Three of these shafts go into each hand-built toy gearbox, 300,000 a year: two stand still while gears turn on them, and the third turns a small drill. The gears' pinions measure 3.3 mm across the tooth roots; the fixed shafts' supports have inner faces up to 11 mm apart in a box 18.2 mm across, while the drill shaft needs 4.0 mm for a pinion, 7.7 mm across its bearings and at least 3.5 mm in a coupling. A child slides the gears on from either end, and forcing the robot's wheels by hand can put 6 N on a shaft between supports 8.6 mm apart.

One plain shaft can do all three jobs if nothing on it stops a gear from sliding over either end. So it has no head, groove or knurl.

The pinion's root limits the diameter. At 2.0 mm, with a bore of 2.08, 0.6 mm of plastic is left under the teeth. The 6 N load bends it with at most 6 x 8.6 / 4 = 13 N mm, or 16 MPa, which soft steel bears easily.

The drill drive sets the length: 4.0 + 7.7 + 3.8 = 15.5 mm. In the gearbox that leaves 4.5 mm to share between the two supports, and 2.7 mm for the outer skins.

At 300,000 a year, turning would waste time and metal. The shaft is sheared from C10C wire and both ends are pointed by 0.2 mm in a heading blow, which helps the gears on. Nickel plating keeps rust off the running surface.

The part in CadQuery (millimetres):

```python
"""Round shaft."""

import cadquery as cq

SHAFT_D, SHAFT_L, SHAFT_POINT = 2.0, 15.5, 0.2

result = (
    cq.Workplane("YZ")
    .circle(SHAFT_D / 2)
    .extrude(SHAFT_L)
    .faces("<X or >X")
    .edges()
    .chamfer(SHAFT_POINT)
)
```
